Bakers unplug a water-jet head from a robot every day to wash it. This part joins the head to the socket on the robot.

Heights count from the tool flange, along its axis. The socket has a 30 mm bore, from its floor at 22 to its mouth at 60. A loose 8 mm lock pin, made 0.04 mm under size, crosses it at 42 and also sets the head's angle. At work the socket's mouth faces down. The head is a square water bar of 30 × 30 mm, a tube with 4 mm walls and corners rounded to 4 mm; its near face lies at 145, and the joint to it is permanent. The bar's water doesn't pass through this part.

The head weighs up to 10 kg. In the fastest moves allow 400 N sideways at the bar's middle, at 160. Hot water, detergent, dough. We need 20 a year.

Daily washing near food calls for 304, and a round part with one fit is turned from bar. It is solid, so there is no cavity to clean.

The lower end is 29.96 mm across, a sliding fit in the socket, and ends at 22.5, 0.5 mm short of the socket's floor, with 37.5 mm of guidance. A chamfer helps it in. An 8 mm hole reamed straight through at 42 takes the lock pin. This diameter runs on to 63, 3 mm past the mouth, so the cone above never enters the socket.

That gap lets the pin in. The pin has 0.04 mm of play, so with the end right on the floor, a stem that is 0.1 mm too long from end to hole would stop before the holes line up, and the pin wouldn't go in. With the gap, the pin alone sets the height.

Nothing but the pin holds the head up. If it is pulled with the mouth down, 10 kg drop out. The robot must first turn the socket mouth up; the head then stays in it until it is lifted out. Put back the same way, the stem first stands on the floor, 0.5 mm too low for the pin, so the head must be lifted that far as the pin goes in.

From 67 up the stem is 22 mm. The bar's face is flat over just those 22 mm, so on two sides the weld runs onto the rounded corners. A 3 mm fillet keeps a throat of about 1.7 mm there. Even with no more than that all round, 400 N × 15 mm = 6 N m on 650 mm³ is 9 MPa, so it holds. The weakest section is where the cone ends: 400 N × 93 mm = 37 N m on a modulus of 1045 mm³, or 36 MPa. Total length is 122.5 mm.

CAD program (FreeCAD, mm):

```python
"""Head stem."""

import FreeCAD as App
import Part
from FreeCAD import Vector

SLIP = 0.04
HEAD = {"reach": 60, "stem": 30, "sunk": 38, "pin": 8, "pin_at": 42, "top": 145}


def turn(profile):
    """Revolves (radius, height) corners about the z axis."""
    points = [Vector(r, 0, z) for r, z in profile]
    half = Part.Face(Part.makePolygon(points + points[:1]))
    return half.revolve(Vector(0, 0, 0), Vector(0, 0, 1), 360)


def cross_hole(d, z, across):
    """A reamed hole straight through, along x."""
    return Part.makeCylinder(d / 2, across + 2, Vector(-across / 2 - 1, 0, z), Vector(1, 0, 0))


STEM_END = HEAD["reach"] - HEAD["sunk"] + 0.5  # clear of the socket's floor, so that the pin alone sets the height
STEM_RADIUS = (HEAD["stem"] - SLIP) / 2
STEM_CHAMFER = 1
STEM_PROFILE = [
    (0, STEM_END),
    (STEM_RADIUS - STEM_CHAMFER, STEM_END),
    (STEM_RADIUS, STEM_END + STEM_CHAMFER),
    (STEM_RADIUS, HEAD["reach"] + 3),
    (11, HEAD["reach"] + 7),
    (11, HEAD["top"]),
    (0, HEAD["top"]),
]

stem = turn(STEM_PROFILE)
stem = stem.cut(cross_hole(HEAD["pin"], HEAD["pin_at"], HEAD["stem"]))

result = stem
Part.show(result)
```
